A welded machine portal stands on two feet on a concrete foundation. Each foot is a pair of hollow sections, 180 x 140 mm each, one behind the other, so together they cover 360 x 140 mm. Design what goes between them and the concrete; 24 a year.

A foot brings down up to 8 kN. The foundation is rough, and the portal must be set to height and plumb before grout is poured beneath it. Anchors are M12, and the builder places them within 3 mm. They must be reachable with a spanner in front of and behind the sections. The sections will be welded on.

The foot needs a flat plate that reaches past the sections at both ends. I laser cut it from 12 mm S235, 450 x 166 mm. That leaves 40 mm in front, 50 mm behind and 13 mm along each side for the weld.

Four anchor holes stand outside the sections, 55 mm either side of the middle. They are 18 mm wide, so an M12 anchor may be 3 mm off in any direction.

Between each pair of anchors an M12 thread goes through the plate for a jacking screw. Two of them per foot set height and plumb, and the grout then takes the load. Twelve millimetres gives a thread as long as the screw is thick, enough for about 4 kN each. On the grout, 8 kN over 74,700 mm² is only 0.1 MPa.

The part in CadQuery (millimetres):

```python
"""Sole plate."""

import cadquery as cq

SIDES = (1, -1)
SETTING = 3
SOLE_X = (-410, 40)
SOLE_WIDTH = 166
SOLE_T = 12
ANCHOR_X = (SOLE_X[0] + 22, SOLE_X[1] - 20)


def make_sole_plate():
    return (
        cq.Workplane("XY")
        .center(sum(SOLE_X) / 2, 0)
        .rect(SOLE_X[1] - SOLE_X[0], SOLE_WIDTH)
        .extrude(SOLE_T)
        .edges("|Z")
        .fillet(4)
        .faces(">Z")
        .workplane(origin=(0, 0, SOLE_T))
        .pushPoints([(x, s * 55) for x in ANCHOR_X for s in SIDES])
        .hole(12 + 2 * SETTING)  # M12 anchors
        .faces(">Z")
        .workplane(origin=(0, 0, SOLE_T))
        .pushPoints([(x, 0) for x in ANCHOR_X])
        .hole(12)  # jacking screws set height and plumb before it is grouted
    )


result = make_sole_plate()
```
